Power button of a toy quadcopter, worked by a fingertip and found by touch. Heights are from the top of the switch's key, on the key's axis.

- Switch below: round key 3.5 across, standing 3.5 above a body 6 mm square. It travels 0.25 down at 1.6 N.
- Panel above: an upright opening 8.3 square, corners R2.35, with a collar that ends at height 4.4. The collar's lower edge is opened by 0.35 a side. The panel's outer face is at 7.55; it is arched, R500 along the craft and R70 across, and falls 2.7° toward the nose here.
- The button is set on the switch before the panel closes over it. After that it must not fall out, upside down included.
- Tolerances must never leave the switch held down.
- 200,000 a year.

What matters most is that the switch is free at rest, so the button simply stands on the key. Its flange stops 0.4 below the collar, more than the stack of mouldings should use up. The flange is 0.9 wider than the button on each side, which leaves 0.4 of overlap past the collar's opened edge and keeps the button in.

Two crossed ribs, 6.3 long and 1 thick, press the key. They reach 2.4 down around it in a 3.7 mm bore, so the button can't wander off while the panel goes on, and still clear the switch's body by 0.85 when pressed.

The head is 8 mm square, 0.15 clear of the opening, and all but flush with the panel. A power sign sunk 0.25 deep lets a finger find it.

It is a hollow ABS moulding with 1 mm sides and a head about 1.3 thick, parted and gated at the flange, where the collar hides the line.

CAD program (FreeCAD, mm):

```python
"""Button, drawn in its place in the quadcopter: z is up, the nose points to +y, and the top of the switch's key is at (0, 19.5, 28)."""

import math
import FreeCAD as App
import Part
from FreeCAD import Vector

WALL = 1.0
LEAST_DRAFT = 0.6  # on posts, ribs and deep walls
LEAD_IN = 0.25
Z_TOP = 36
ARCH_R, ARCH_Y, CROWN_R = 500, -4, 70  # the fuselage's back, along and across, which panel and button follow
TAIL_Y = -50.7
PLAN_HALF = 13.8
FORK_Y = 40.1
BUTTON_W, BUTTON_R, BUTTON_Y = 8, 2.2, 19.5
Z_COLLAR = 32.4
BUTTON_FLANGE = 0.9
BUTTON_RIB, BUTTON_SOCKET = (6.3, 1), 2.4  # crossed ribs (length, thickness), which reach this far down round the key of the switch
BUTTON_LIFT = 0.4  # free play over the switch, so that no stack of tolerances holds it pressed
SYMBOL_R, SYMBOL_W, SYMBOL_DEEP = 2.1, 0.45, 0.25
BOARD_T = 1.0
Z_MAIN = 20
SWITCH_HIGH = 7
SWITCH_KEY_D = 3.5
Z_FLANGE = Z_COLLAR - BUTTON_LIFT
Z_MAIN_TOP = Z_MAIN + BOARD_T
Z_AXIS = Vector(0, 0, 1)


def tan(degrees):
    return math.tan(math.radians(degrees))


def rib(x0, x1, y0, y1, tip, root, draft=LEAST_DRAFT):
    """A rib of this plan at its tip, which thickens toward its root."""
    grow = abs(root - tip) * tan(draft)
    wires = []
    for z, more in ((tip, 0), (root, grow)):
        a, b = x0 - more, x1 + more
        c, d = y0 - more, y1 + more
        wires.append(Part.makePolygon([Vector(a, c, z), Vector(b, c, z), Vector(b, d, z), Vector(a, d, z), Vector(a, c, z)]))
    return Part.makeLoft(wires, True, True)


def pilot(x, y, mouth, floor, d, draft=LEAST_DRAFT):
    """A pilot hole with its lead-in, upward from its mouth; it has its size halfway down."""
    deep = floor - mouth
    lean = deep / 2 * tan(draft)
    points = [(0, 0), (d / 2 + LEAD_IN, 0), (d / 2 + lean, LEAD_IN), (d / 2 - lean, deep), (0, deep), (0, 0)]
    profile = Part.Face(Part.makePolygon([Vector(r, 0, z) for r, z in points]))
    hole = profile.revolve(Vector(0, 0, 0), Z_AXIS, 360)
    return hole.translated(Vector(x, y, mouth))


def arch_angle(y):
    return math.degrees(math.asin((y - ARCH_Y) / ARCH_R))


def on_arch(section, y):
    """A section of the fuselage, stood square to its back at y."""
    return section.rotated(Vector(0, ARCH_Y, Z_TOP - ARCH_R), Vector(-1, 0, 0), arch_angle(y))


def along_arch(section, y0, y1):
    return [on_arch(section, y) for y in (y0, (y0 + y1) / 2, y1)]


def back(top, bottom):
    """The layer of the fuselage's back between two depths, wider than the panel."""

    def crown(x, depth):
        return Vector(x, ARCH_Y, Z_TOP - CROWN_R + math.sqrt((CROWN_R - depth) ** 2 - x**2))

    left, right = -PLAN_HALF, PLAN_HALF
    layer = Part.Wire([
        Part.Arc(crown(left, top), crown(0, top), crown(right, top)).toShape(),
        Part.makeLine(crown(right, top), crown(right, bottom)),
        Part.Arc(crown(right, bottom), crown(0, bottom), crown(left, bottom)).toShape(),
        Part.makeLine(crown(left, bottom), crown(left, top)),
    ])
    return Part.makeLoft(along_arch(layer, TAIL_Y, FORK_Y), True, False)


def rounded_wire(width, length, radius, y, z):
    dx, dy = width / 2 - radius, length / 2 - radius
    corners = ((dx, dy, 0), (-dx, dy, 90), (-dx, -dy, 180), (dx, -dy, 270))
    arcs = [Part.makeCircle(radius, Vector(cx, y + cy, z), Z_AXIS, start, start + 90) for cx, cy, start in corners]
    edges = []
    for i, arc in enumerate(arcs):
        following = arcs[(i + 1) % 4]
        edges += [arc, Part.makeLine(arc.Vertexes[-1].Point, following.Vertexes[0].Point)]
    return Part.Wire(edges)


def rounded(width, length, radius, y, more, z0, z1, draft=0.0):
    """A rounded rectangle on the centre line, grown by more at z0, and narrowing by the draft toward z1."""
    wires = []
    for z, grown in ((z0, more), (z1, more - abs(z1 - z0) * tan(draft))):
        wires.append(rounded_wire(width + 2 * grown, length + 2 * grown, radius + grown, y, z))
    if draft:
        return Part.makeLoft(wires, True, True)
    return Part.Face(wires[0]).extrude(Vector(0, 0, z1 - z0))


def button_prism(more, z0, z1, draft=0.0):
    return rounded(BUTTON_W, BUTTON_W, BUTTON_R, BUTTON_Y, more, z0, z1, draft)


button = button_prism(0, Z_FLANGE, Z_TOP + 1, LEAST_DRAFT)
button = button.cut(back(-3, -0.15)).removeSplitter()
top_face = max(button.Faces, key=lambda f: f.CenterOfMass.z)
button = button.makeFillet(0.3, top_face.Edges)
button = button.fuse(button_prism(BUTTON_FLANGE, Z_FLANGE - WALL, Z_FLANGE)).removeSplitter()
button = button.cut(button_prism(-WALL, Z_FLANGE - WALL, Z_TOP - 1.7, LEAST_DRAFT))

# crossed ribs press the switch's key, and their tips reach down round it to keep the button there
(length, thick), key = BUTTON_RIB, Z_MAIN_TOP + SWITCH_HIGH
for turn in (0, 90):
    wall = rib(-length / 2, length / 2, -thick / 2, thick / 2, key - BUTTON_SOCKET, Z_TOP - 1.5)
    wall = wall.rotated(Vector(0, 0, 0), Z_AXIS, turn).translated(Vector(0, BUTTON_Y, 0))
    button = button.fuse(wall).removeSplitter()
button = button.cut(pilot(0, BUTTON_Y, key - BUTTON_SOCKET, key, SWITCH_KEY_D + 0.2)).removeSplitter()


def symbol_point(x, y):
    return Vector(x, BUTTON_Y + y, Z_TOP - 2)


# sunk power sign, to find by touch
gap = 2 * SYMBOL_W
inner_r = SYMBOL_R - SYMBOL_W
outer_y = math.sqrt(SYMBOL_R**2 - gap**2)
inner_y = math.sqrt(inner_r**2 - gap**2)
ring = Part.Wire([
    Part.Arc(symbol_point(-gap, outer_y), symbol_point(0, -SYMBOL_R), symbol_point(gap, outer_y)).toShape(),
    Part.makeLine(symbol_point(gap, outer_y), symbol_point(gap, inner_y)),
    Part.Arc(symbol_point(gap, inner_y), symbol_point(0, -inner_r), symbol_point(-gap, inner_y)).toShape(),
    Part.makeLine(symbol_point(-gap, inner_y), symbol_point(-gap, outer_y)),
])
half = SYMBOL_W / 2
low = 0.6 * SYMBOL_R - 1.3 * SYMBOL_R / 2
high = 0.6 * SYMBOL_R + 1.3 * SYMBOL_R / 2
bar = Part.Wire([
    Part.makeLine(symbol_point(half, low + half), symbol_point(half, high - half)),
    Part.Arc(symbol_point(half, high - half), symbol_point(0, high), symbol_point(-half, high - half)).toShape(),
    Part.makeLine(symbol_point(-half, high - half), symbol_point(-half, low + half)),
    Part.Arc(symbol_point(-half, low + half), symbol_point(0, low), symbol_point(half, low + half)).toShape(),
])
skin = back(-3, SYMBOL_DEEP - 0.15)
for outline in (ring, bar):
    button = button.cut(Part.Face(outline).extrude(Vector(0, 0, 3)).common(skin))

result = button.removeSplitter()
Part.show(result)
```
